- This part closes the underside of a small swivelling gear housing that carries a robot vacuum's two drive wheels.
- Datum: middle of the axle; x along the axle, z up. The housing's upper half ends at z = 0.
- Axle: steel, 3 mm, turning at 125 rpm in both halves. Wheel hubs begin at x = ±15.3.
- Gear on the axle: 17.7 mm across, from x = -3.7 to -11.3. Its hub end pushes outward against the housing.
- Upper half: outline 44 mm round, cut to 30 wide; screw holes for 2.6 mm screws at (0, ±16); pegs 2.2 mm thick and 1.5 long, pointing down at (8, 16) and (-8, -16).
- Floor at z = -19; stay above z = -13.5.
- Load with locked wheels: 25 N along y and 5 N downward on the axle at x = -5.
- Dust and hair; greased once, for life.
- Quantity: 50,000 a year.

The cover is half of the axle's bearing, so it is acetal, which runs on greased steel without bushes. Injection moulding forms the half-bores directly. They are 3.15 mm for the 3 mm axle.

A plain wall would give the axle under 2 mm of bearing. A pad inside each end wall brings that to about 3.4 mm, and its inner face takes the gear's thrust.

The outside is a 26 mm barrel with a flat 12.5 mm below the axle, which leaves 6.5 mm to the floor. Inside, the gear has almost 2 mm of room below it.

A 3.4 mm flange meets the upper half. The screw heads sink into it and bear on 2 mm of material. Two 2.35 mm holes take the pegs, so the half-bores line up before the screws are tightened.

The part in CadQuery (millimetres):

```python
"""Turret cover."""

import cadquery as cq

SIDES = (-1, 1)
DRAFT = 1
SCREW = (2.6, 8)
TURRET_D, TURRET_W, BARREL_D, BARREL_FLAT, TURRET_SCREW_Y, COVER_FLANGE = 44, 30, 26, 12.5, 16, 3.4
TURRET_PEGS = [(s * 8, s * 16) for s in SIDES]
SHAFT_D = 3
BEARING_PLAY = 0.15


def clearance(screw):
    return screw[0] + 0.3


def drafted(sketch, depth):
    """Extrudes a sketch from z = 0 down to the depth; it narrows on the way."""
    return cq.Workplane("XY").placeSketch(sketch).extrude(depth, taper=DRAFT).mirror("XY")


def barrel(d):
    return cq.Workplane("YZ").circle(d / 2).extrude(TURRET_W / 2, both=True)


def flatted(d, w, r):
    """A circle with two flats."""
    return cq.Sketch().circle(d / 2).rect(w, 2 * d, mode="i").vertices().fillet(r)


def make_turret_cover():
    outside = barrel(BARREL_D).intersect(
        drafted(cq.Sketch().rect(TURRET_W - 0.1, TURRET_D), BARREL_FLAT)
    )
    flange = drafted(flatted(TURRET_D, TURRET_W, 1), COVER_FLANGE)
    inside = barrel(BARREL_D - 3.6).intersect(
        drafted(cq.Sketch().rect(TURRET_W - 3.8, BARREL_D), BARREL_FLAT - 1.7)
    )
    bearings = (
        cq.Workplane("XY", origin=(0, 0, 1 - BARREL_FLAT))
        .rarray(TURRET_W - 4.4, 1, 2, 1)
        .rect(2.6, 7)
        .extrude(BARREL_FLAT - 1, taper=0.5)
    )
    shaft = (
        cq.Workplane("YZ")
        .circle((SHAFT_D + BEARING_PLAY) / 2)
        .extrude(TURRET_D / 2, both=True)
    )
    return (
        outside.union(flange)
        .cut(inside)
        .union(bearings)
        .cut(shaft)
        .copyWorkplane(cq.Workplane("YX", origin=(0, 0, -COVER_FLANGE)))
        .rarray(2 * TURRET_SCREW_Y, 1, 2, 1)
        .cboreHole(clearance(SCREW), 5.6, COVER_FLANGE - 2, COVER_FLANGE)
        .copyWorkplane(cq.Workplane("XY"))
        .pushPoints(TURRET_PEGS)
        .hole(2.35, 1.8)
    )


result = make_turret_cover()
```
